First gear of the side brush drive in a floor robot, on the shaft of a small DC motor. 60,000 a year.

Distances from the motor's mounting face:

- Shaft: 2 mm, ending at 7.4, with a straight knurl 2.07 mm over its crests from 3.6 to 7.0.
- Mates with an acetal wheel: module 0.4, 60 teeth, 20 degrees, profile shift −0.35, from 4.0 to 7.2. Centre distance 14.2 mm.
- A first reduction of about 5.5:1 is wanted.
- Another gear passes across the shaft's end at 8.5; stay clear of it.
- The motor is fitted with the pinion already on, through a 6.1 mm hole.
- 5,000 rpm; about 3 mN m when the brush jams.
- It must never slip or work loose.

Eleven teeth give 60/11 = 5.45:1. So few teeth would be undercut at 20 degrees, so I shift the profile by 0.35, close to the (17 − 11)/17 that avoids it. The wheel's opposite shift keeps the centre distance at 0.4 × 71/2 = 14.2 mm.

The tips measure 5.5 mm across and pass the 6.1 mm hole. Between the tooth roots and the bore only 0.8 mm of metal is left. A plastic pinion that thin would creep and lose its grip, so I choose brass C360, which also cuts cleanly. The 2.03 mm bore is pressed over the 2.07 mm knurl, and a 0.4 mm chamfer starts it straight.

At 4.4 mm long, set 3.2 mm from the motor's face, the pinion covers the wheel's full width and ends at 7.6. That leaves 0.9 mm to the gear that passes below.

It is turned from bar, reamed and hobbed. The jam load is about 3 / 2.2 = 1.4 N at the teeth, which is trivial for brass.

The model, in build123d:

```python
"""Side pinion. z = 0 is its chamfered end, 3.2 from the motor's mounting face; z runs toward the shaft's end."""

import math
from build123d import *

SIDES = (-1, 1)  # the two flanks of a tooth
SHIFT, BACKLASH = 0.35, 0.12
SIDE_PINION = (0.4, 11, SHIFT)
PINION_W = 4.4
FLAT_BORE = 2.03
LEAD_IN = 0.4


def polar(r, angle, about=(0, 0)):
    return about[0] + r * math.cos(math.radians(angle)), about[1] + r * math.sin(math.radians(angle))


def outline(*points):
    """A polygon; a corner with a third number is rounded to that radius."""
    turn = sum(a[0] * b[1] - a[1] * b[0] for a, b in zip(points, points[1:] + points[:1]))
    with BuildSketch() as s:
        Polygon(*[p[:2] for p in (points if turn > 0 else points[::-1])], align=None)
        for x, y, r in (p for p in points if len(p) > 2):
            fillet(s.vertices().sort_by_distance((x, y, 0))[0], r)
    return s.sketch


def teeth(module, count, shift):
    """A spur gear's outline, with a tooth on +x."""
    involute = lambda a: math.tan(a) - a
    pressure, pitch = math.radians(20), module * count / 2
    base, tip, root = pitch * math.cos(pressure), pitch + module * (1 + shift), pitch - module * (1.25 - shift)
    thick = module * (math.pi / 2 + 2 * shift * math.tan(pressure)) - BACKLASH / 2
    half = lambda r: math.degrees(thick / (2 * pitch) + involute(pressure) - involute(math.acos(min(base / r, 1))))
    foot = base if base > root + 0.05 else root
    flank, edges = (foot, 0.55 * foot + 0.45 * tip, tip), []
    for k in range(count):
        a, step = 360 * k / count, 360 / count
        edges += [Edge.make_three_point_arc(*[polar(r, a + s * half(r)) for r in flank]) for s in SIDES]
        edges += [Edge.make_line(polar(root, a + s * half(foot)), polar(foot, a + s * half(foot))) for s in SIDES if foot > root]
        edges += [Edge.make_line(polar(tip, a - half(tip)), polar(tip, a + half(tip))), Edge.make_line(polar(root, a + half(foot)), polar(root, a + step - half(foot)))]
    return Face(Wire.combine(edges)[0])


def prisms(sketches, z0, z1, draft=0.0, on=Plane.XY):
    """Extrusions that have the sketch's size at z0 and narrow toward z1 by the draft."""
    solids = []
    for face in [f for s in (sketches if isinstance(sketches, list) else [sketches]) for f in s.faces()]:
        solid = Solid.extrude(face.moved(Location((0, 0, z0))), (0, 0, z1 - z0))
        if draft:
            walls = [f for f in solid.faces() if abs(f.normal_at().Z) < 0.5]
            solid = solid.draft(walls, Plane((0, 0, z0), z_dir=(0, 0, z1 - z0)), draft)
        solids.append(solid.moved(on.location))
    return solids


def pad(sketches, z0, z1, draft=0.0, on=Plane.XY):
    add(prisms(sketches, z0, z1, draft, on))


def turned(*profile, at=(0, 0)):
    """The profile (radius, z) revolved about the upright through a point."""
    return Solid.revolve(outline(*profile).face().moved(Plane.XZ.location), 360, Axis.Z).moved(Location(at))


gear = SIDE_PINION
bore = FLAT_BORE

r = bore / 2
with BuildPart() as part:
    pad(teeth(*gear), 0, PINION_W)
    add(turned((0, 0), (r + LEAD_IN, 0), (r, LEAD_IN), (r, PINION_W), (0, PINION_W)), mode=Mode.SUBTRACT)

result = part.part
```
